- Role: fixed half of a telescopic lopper arm; the grip's tube slides over it.
- Datum: its top end, distances downward.
- Top: takes a steel tang 21 mm wide, 5 mm thick and 81 mm deep, pressed in beside a 5.14 mm plastic filler. Two 4 mm rivets, 13 mm grip, at 11 and 30.5 mm; their heads must not stand out. A plastic ferrule covers the top 41 mm; its barb catches at the back, 35 mm down, in the recess of the lower rivet's head.
- Outside: the sliding tube's bore is a faceted oval, 27 × 19 mm, with a land 10 mm wide and 1 mm high along its front. A plastic guide at that tube's top has the same shape, 26.3 × 18.3 mm inside.
- Front: a 4.4 mm lock pin, 3 mm off centre, locks it every 10 mm over 250 mm; its lowest place is 351 mm.
- Back: a 4.8 mm stop pin on the centre line travels from 333 up to 83 mm.
- The sliding tube's top comes down to 306 mm; overlap at least 100 mm.
- Bottom: a plastic plug, held by a 3 mm cross pin.
- Loads: 250 N sideways at 647 mm; 500 N along the arm.
- Outdoors. 80,000 a year.

The outside and the bore are constant along the length, so this is a 6061-T6 extrusion, sawn to 431 mm, machined and anodised. That length leaves 125 mm of overlap.

The section is 26 × 18 mm, 0.5 mm clear of the sliding tube all round and 0.15 mm clear of its guide. Just below the tang it bends under 250 × 0.566 = 142 N·m. With a modulus of about 975 mm³, less the groove, that is 145 MPa, against a yield of about 240 MPa. At the top notch, 101 mm down, 250 × 0.546 = 136.5 N·m on about 960 mm³ makes 142 MPa. The bore is 20.9 mm wide, 0.1 mm under the tang, to grip its edges. A shallow sweep of 2 mm radius clears the tang's corners, because a sharp notch there would crack.

The lock notches lie in a 1 mm front channel. They are slots 6.5 mm long and 2 mm deep, and leave a closed floor of 0.95 mm against dirt. Their extra length lets the pin catch easily. There are 26, from 351 up to 101 mm: the pin reaches no higher, and six more, up to the ferrule, would only weaken the tube near the tang's end. A closed groove in the back, 2.8 mm deep, ends the travel. Round seats sink the rivet heads, and the lower one at the back holds the ferrule's barb.

The part in FreeCAD (millimetres):

```python
"""Inner tube. Its top end is z = 0, and z points up.

RIVETS_AT and HOUSING_AT are measured down from a shoulder on the tang's plate, INNER_AT above that end;
LOCK_AT and STOP_AT are measured down from HOUSING_AT, and PLUG_PIN_AT up from the bottom end.
"""

import math

import FreeCAD as App
import Part
from FreeCAD import Vector

PLATE, PLATE_GAP = 5, 0.1  # the bore is two plates and this gap deep: the tang fills one plate, the filler the rest
TANG_WIDTH = 21
TANG_PRESS = 0.1
TUBE_WIDTH, TUBE_FLAT, TUBE_R = 26, 14.5, 2
TUBE_DEPTH, TUBE_SIDE, BORE_WIDTH, BORE_DEPTH = 18, 11, TANG_WIDTH - TANG_PRESS, 2 * PLATE + PLATE_GAP
CHANNEL_WIDTH, CHANNEL_DEPTH = 12, 1
INNER_AT = 7
INNER_LENGTH = 431
NOTCH_WIDTH, NOTCH_LENGTH, NOTCH_DEPTH, NOTCH_X, NOTCH_PITCH, NOTCHES = 5, 6.5, 2, 3, 10, 26  # the notches are milled slots, and span TRAVEL
RIVETS_AT = (18, 37.5)
RIVET_HOLE = 4.2
RIVET_GRIP = 13
RIVET_SEAT = 10
TRAVEL, GROOVE_WIDTH, GROOVE_DEPTH = 250, 6, 2.8  # closed stop groove in the back
PLUG_PIN_AT = 8
PIN_D = 3
HOUSING_AT = 310
LOCK_AT = 48
STOP_AT = 30


def mirrored(half):
    """An outline from one half, and its mirror image across x = 0."""
    return half + [(-x, y, r) for x, y, r in half[::-1]]


def outline(corners):
    points = [Vector(x, y, 0) for x, y, _ in corners]
    arcs = []
    for k, (_, _, radius) in enumerate(corners):
        corner = points[k]
        before = (points[k - 1] - corner).normalize()
        after = (points[(k + 1) % len(points)] - corner).normalize()
        half_angle = before.getAngle(after) / 2
        setback = radius / math.tan(half_angle)
        middle = (before + after).normalize() * (radius / math.sin(half_angle) - radius)
        arcs.append((corner + before * setback, corner + middle, corner + after * setback))
    edges = []
    for k, arc in enumerate(arcs):
        edges.append(Part.Arc(*arc).toShape())
        edges.append(Part.LineSegment(arc[2], arcs[(k + 1) % len(arcs)][0]).toShape())
    return Part.Wire(edges)


def oval():
    """The tubes' faceted section, with the front channel."""
    flat, side = TUBE_FLAT / 2, TUBE_SIDE / 2
    x, y, r = TUBE_WIDTH / 2, TUBE_DEPTH / 2, TUBE_R
    step = [(CHANNEL_WIDTH / 2 - CHANNEL_DEPTH / 2 + k * CHANNEL_DEPTH, -y + (1 - k) * CHANNEL_DEPTH, 0.4) for k in (0, 1)]
    return mirrored([*step, (flat, -y, r), (x, -side, r), (x, side, r), (flat, y, r)])


def slot(x, z, length, width, y0, y1):
    """A round-ended slot along z, centred on x and z, from y0 to y1."""
    r = width / 2
    low, high = z - length / 2 + r, z + length / 2 - r
    a, b = Vector(x - r, y0, low), Vector(x - r, y0, high)
    c, d = Vector(x + r, y0, high), Vector(x + r, y0, low)
    wire = Part.Wire([
        Part.LineSegment(a, b).toShape(),
        Part.Arc(b, Vector(x, y0, high + r), c).toShape(),
        Part.LineSegment(c, d).toShape(),
        Part.Arc(d, Vector(x, y0, low - r), a).toShape(),
    ])
    return Part.Face(wire).extrude(Vector(0, y1 - y0, 0))


def bore(places, d, y0, y1):
    """Round holes from y0 to y1, to cut out of the piece."""
    return [Part.makeCylinder(d / 2, y1 - y0, Vector(x, y0, z), Vector(0, 1, 0)) for x, z in places]


RELIEF_LENGTH, RELIEF_AT, RELIEF_DEPTH, RELIEF_R, CORNER_DEPTH, CORNER_R = 4.5, 2, 0.9, 2, 0.25, 0.4  # the bore clears the tang's corners in a long, shallow sweep, with no notch where the tang prises the wall
CORNER_RELIEF = [(BORE_WIDTH / 2 - x, BORE_DEPTH / 2 + y, r) for x, y, r in ((RELIEF_LENGTH, 0, RELIEF_R), (RELIEF_AT, RELIEF_DEPTH, RELIEF_R), (0, CORNER_DEPTH, CORNER_R))]
INNER_BORE = mirrored([(x, -y, r) for x, y, r in CORNER_RELIEF] + CORNER_RELIEF[::-1])
NOTCH_Z = [INNER_AT - HOUSING_AT - LOCK_AT + k * NOTCH_PITCH for k in range(NOTCHES)]
RIVET_Z = [INNER_AT - down for down in RIVETS_AT]
GROOVE_Z = INNER_AT - HOUSING_AT - STOP_AT

face, rivets = TUBE_DEPTH / 2, [(0, z) for z in RIVET_Z]
notches = [slot(NOTCH_X, z, NOTCH_LENGTH, NOTCH_WIDTH, -face, -face + CHANNEL_DEPTH + NOTCH_DEPTH) for z in NOTCH_Z]
groove = slot(0, GROOVE_Z + TRAVEL / 2, TRAVEL + GROOVE_WIDTH, GROOVE_WIDTH, face - GROOVE_DEPTH, face)

down_tube = Vector(0, 0, -INNER_LENGTH)
tube = Part.Face(outline(oval())).extrude(down_tube)
tube = tube.cut(Part.Face(outline(INNER_BORE)).extrude(down_tube))
for cutter in (
    notches
    + bore(rivets, RIVET_HOLE, -face, face)
    + bore(rivets, RIVET_SEAT, -face, -RIVET_GRIP / 2)
    + bore(rivets, RIVET_SEAT, RIVET_GRIP / 2, face)
    + bore([(0, PLUG_PIN_AT - INNER_LENGTH)], PIN_D, -face, face)
    + [groove]
):
    tube = tube.cut(cutter)

result = tube.removeSplitter()
Part.show(result)
```
